This is the front cover of a small rover's eight-sided body, and we need 5 a year. It closes four neighbouring facets (top, upper front, front and lower front) between two octagonal end plates, 129.4 mm across flats, whose outer faces are 456 mm apart. Each plate has two M4 threads in every facet, 6 mm in from its outer face and 18 mm either side of the facet's middle. A keel plate and a rear cover close the other four facets and meet this one at the corners.

Behind the front facet sit two lamps and a camera, at 120 mm left, the middle and 120 mm right. Their cases are 34 mm across with 28 mm clear windows, and foam rings between them and the cover keep out fine dust. A foam ring round each end plate's rim and a rubber lip behind each long seam do the same along the cover's edges. The cover must come off with the wheels still on their shafts, which pass through the end plates.

Four facets make exactly half the octagon, so the cover has no undercut and lifts off sideways past the shafts. I cut it from 1.2 mm 5052-H32 and fold it three times by 45 degrees. That alloy takes a 1.5 mm inside radius, and the folds stiffen a sheet that is held only at its ends. It weighs about 4 × 53.7 × 456 × 1.2 mm³ × 2.68 g/cm³ = 315 g.

The inside measures 129.6 mm across flats, which leaves 0.1 mm a side over the end plates. Both free edges stop 0.3 mm short of the inside corner, so they don't ride on the keel or the rear cover.

The three openings are 29 mm. That clears the 28 mm windows, yet leaves a 2.5 mm rim of each 34 mm case behind the sheet for the foam to press on. Sixteen 4.5 mm holes, four in each facet, match the M4 threads.

The part in CadQuery (millimetres):

```python
"""Front cover, over lamps and camera.

Drawn with the front facet looking along z and the top one along y; x runs from end plate to end plate.
The origin lies on the octagon's axis, midway between the plates.
"""

from math import cos, radians, sin, tan
import cadquery as cq

CLEAR = {3: 3.4, 4: 4.5, 5: 5.5, 6: 6.6}  # clearance holes, ISO 273 medium
BODY_L, BODY_FLATS = 456, 132
SHELL_T, SHELL_BEND_R, SEAM = 1.2, 1.5, 0.3
SHELL_FACETS = range(-2, 2)
FACET_TURN = 45
OPENING_D, LAMP_X = 29, 120
SHELL_SCREW_PITCH, SHELL_SCREW_IN = 36, 6
END_X = BODY_L / 2
INNER_FLATS = BODY_FLATS - 2 * SHELL_T
FACET_HALF = INNER_FLATS / 2 * tan(radians(FACET_TURN / 2))


def walk(start, heading, runs, thickness):
    """Place and heading of a sheet's mid-line after each run."""
    x, y = start
    stations = [(x, y, heading)]
    for run in runs:
        if isinstance(run, tuple):
            radius, angle = run
            reach, way = 2 * (radius + thickness / 2) * abs(sin(radians(angle / 2))), heading - angle / 2
            heading -= angle
        else:
            reach, way = run, heading
        x, y = x + reach * cos(radians(way)), y + reach * sin(radians(way))
        stations.append((x, y, heading))
    return stations


def band(start, heading, runs, thickness):
    """The section of a sheet that follows the runs."""
    stations = walk(start, heading, runs, thickness)
    sides = [[(x - off * sin(radians(h)), y + off * cos(radians(h))) for x, y, h in stations] for off in (thickness / 2, -thickness / 2)]

    def follow(section, runs, points):
        for run, point in zip(runs, points):
            if isinstance(run, tuple):
                section = section.tangentArcPoint(point, relative=False)
            else:
                section = section.lineTo(*point)
        return section

    section = follow(cq.Workplane("YZ").moveTo(*sides[0][0]), runs, sides[0][1:])
    section = section.lineTo(*sides[1][-1])
    return follow(section, runs[::-1], sides[1][-2::-1]).close()


def cover_runs(facets):
    """A cover's facets and bends; its free edges stop short of the body's corners."""
    setback = SHELL_BEND_R * tan(radians(FACET_TURN / 2))
    bend, inner, outer = (SHELL_BEND_R, FACET_TURN), 2 * (FACET_HALF - setback), 2 * FACET_HALF - setback - SEAM
    return [outer, *[bend, inner] * (len(facets) - 2), bend, outer]


SHELL_SCREWS = [(x, y) for x in (SHELL_SCREW_IN - END_X, END_X - SHELL_SCREW_IN) for y in (-SHELL_SCREW_PITCH / 2, SHELL_SCREW_PITCH / 2)]
OPENINGS = [(x, 0) for x in (-LAMP_X, 0, LAMP_X)]


def facet(number, radius):
    """A workplane on a facet of the body, looking outward: 0 is the front, -1 the upper front, -2 the top, 1 the lower front."""
    turn = radians(number * FACET_TURN)
    normal = cq.Vector(0, -sin(turn), cos(turn))
    return cq.Workplane(cq.Plane(origin=normal * radius, xDir=(1, 0, 0), normal=normal))


facets = SHELL_FACETS
diameter = OPENING_D
places = OPENINGS

heading = facets[-1] * FACET_TURN
x, y = SEAM - FACET_HALF, (INNER_FLATS + SHELL_T) / 2
start = (
    x * cos(radians(heading)) - y * sin(radians(heading)),
    x * sin(radians(heading)) + y * cos(radians(heading)),
)
sheet = band(start, heading, cover_runs(facets), SHELL_T).extrude(END_X, both=True)
for k in facets:
    sheet = sheet.copyWorkplane(facet(k, BODY_FLATS / 2)).pushPoints(SHELL_SCREWS).hole(CLEAR[4], 2 * SHELL_T)
sheet = sheet.copyWorkplane(facet(0, BODY_FLATS / 2)).pushPoints(places).hole(diameter, 2 * SHELL_T)

result = sheet
```
